One compound gear is to serve four places in a robot cleaner: one in each of two wheel drives, and two in series in the side brush's drive. That makes 1,200,000 a year. It turns freely on a fixed 2 mm steel pin.

Heights count from the motor's mounting face, or for the brush drive's second gear from a level 3.1 mm further on. In the wheel drive a brass pinion of 12 teeth, module 0.5 and shift +0.3 drives it from 13 mm away, between 2.3 and 5.8. It drives a wheel of 56 teeth, module 0.5 and shift -0.3, 17 mm away, between 6.2 and 8.7. In the brush drive that wheel has 40 teeth and stands 13 mm away, between 5.9 and 8.6. A collar 4.4 mm across stands under the gear at 2.6, and the cover is at 9.3, or in the brush drive at 9.1 to 9.2. Torque peaks at 42 mN m. Greased, closed case; it should run quietly.

The centres fix the teeth: 40 of module 0.5 with a shift of -0.3 for the wheel, and 12 with +0.3 for the pinion on it. Acetal slides well on steel and brass; where two of these mesh, it relies on grease. Both sets of teeth are moulded in one shot, so they can't slip on each other.

The wheel is 2.7 mm wide and lies wholly within the driving pinion's length. The small pinion is 3.5 mm wide, so it spans either driven wheel. At 42 mN m its teeth carry 14 N; over 2.5 mm, with a form factor of 0.3, that is about 37 MPa, high but only reached at stall.

The bore is 2.15 mm. The gear occupies 2.8 to 9.0 mm, which leaves 0.2 mm to the collar and 0.1 to 0.3 to the cover. The pin gate lies under the wheel, 3.6 mm from the axis, outside the collar's 2.2 mm radius, so its stump never rubs there. In the brush drive, though, on a flat face it could rub on the other gear: the first one's wheel reaches to 2.65 mm from the second one's axis and passes 0.4 mm from the face with the gate, and 0.2 mm of play in each gear can use that up. So the gate lies in a dish 2 mm wide and 0.6 mm deep, with the stump kept below its rim. The dish begins 2.6 mm from the axis, clear of the collar, and leaves 2.1 mm of the wheel's width above it.

The model, in CadQuery:

```python
"""First gear. Its z = 0 lies at a height of 1.8 mm, so the gear runs from 1 to 7.2 here."""

from math import acos, cos, degrees, pi, radians, sin, tan
import cadquery as cq

DRAFT = 1
BACKLASH, SHIFT = 0.14, 0.3  # modules: taken off each tooth; profile shift, plus on pinions and minus on wheels
FINE = 0.5
PINION_Z = 12
FIRST_Z = 40
FIRST_COLLAR = 1
GEAR_PIN = 2
GATE_R, GATE_DISH, GATE_RELIEF = 3.6, 2, 0.6  # the pin gate's distance from the axis; width and depth of the dish that keeps its stump off the other gear


def polar(r, angle):
    return r * cos(radians(angle)), r * sin(radians(angle))


def teeth(module, count, shift, z0, z1):
    """Involute teeth of 20 degrees, the first along +x, from z0 to z1."""
    pitch = module * count / 2
    base, root, tip = pitch * cos(radians(20)), pitch - module * (1.25 - shift), pitch + module * (1 + shift)
    involute = lambda r: degrees(tan(a := acos(base / r)) - a)
    half = lambda r: degrees((module * (pi / 2 + 2 * shift * tan(radians(20))) - BACKLASH * module) / (2 * pitch)) + involute(pitch) - involute(max(r, base))
    middle = (base + tip) / 2
    step = 360 / count
    outline = cq.Workplane("XY", origin=(0, 0, z0)).moveTo(*polar(root, half(root) - step))
    for a in [k * step for k in range(count)]:
        outline = (
            outline.lineTo(*polar(root, a - half(root)))
            .lineTo(*polar(base, a - half(base)))
            .threePointArc(polar(middle, a - half(middle)), polar(tip, a - half(tip)))
            .lineTo(*polar(tip, a + half(tip)))
            .threePointArc(polar(middle, a + half(middle)), polar(base, a + half(base)))
            .lineTo(*polar(root, a + half(root)))
        )
    return outline.close().extrude(z1 - z0)


wheel = teeth(FINE, FIRST_Z, -SHIFT, FIRST_COLLAR, 3.7)
pinion = teeth(FINE, PINION_Z, SHIFT, 3.7, 7.2)
bore = cq.Workplane("XY", origin=(0, 0, FIRST_COLLAR)).circle((GEAR_PIN + 0.15) / 2).extrude(7.2 - FIRST_COLLAR)
dish = cq.Workplane("XY", origin=(GATE_R, 0, FIRST_COLLAR)).circle(GATE_DISH / 2).extrude(GATE_RELIEF, taper=DRAFT)

result = wheel.union(pinion).cut(bore).cut(dish)
```
